When a cargo robot pulls a trailer, the force reaches the middle of its 4 mm aluminium tail plate, which would bulge. This part passes the pull on to the hull's two sides.

- Datum: the tail's inner face, at the hull's middle and at the tow eye's height.
- Hull sides: aluminium, inner faces 299 mm to the left and right.
- Pull: 3,000 N straight back, at the datum.
- Room: 90 mm forward of the tail, where the motors begin; 23 mm up and down, where switches and cables begin.
- The hull is a weldment, and its joints soften the metal beside them.
- Damp inside, and constant vibration.
- One per robot, 100 a year.

This is a beam 598 mm long, loaded at its middle and held at both ends. Without counting on stiff ends, the moment is 3,000 × 598 / 4 = 449,000 N mm.

A sawn length of 60 x 10 mm flat bar in 6061-T6 does it, with the 60 mm pointing forward, along the pull. Its section modulus is 10 × 60² / 6 = 6,000 mm³, so the stress is 75 MPa. Welded 6061 still yields only at about 105 MPa. Turned the other way, the same bar would have 1,000 mm³ and see 449 MPa, so the direction matters more than the size.

The bar ends 30 mm short of the motors and is only 10 mm high. It is cut square to the full width between the sides and welded to them and to the tail. It needs no holes.

The model, in CadQuery:

```python
"""Tow rib. Flat bar, level, with one long edge against the tail: takes the trailer's pull from the tail to both sides.

The origin is the middle of its underside, and +y points to the tail; the brief's datum lies at (0, 30, 5).
"""

import cadquery as cq

THICK = 6  # the hull's sides, which carry the axles
HULL_X = 305
INNER_X = HULL_X - THICK
FLANGE_T = 10
TOW_RIB_W = 60


result = cq.Workplane("XY").rect(2 * INNER_X, TOW_RIB_W).extrude(FLANGE_T)
```
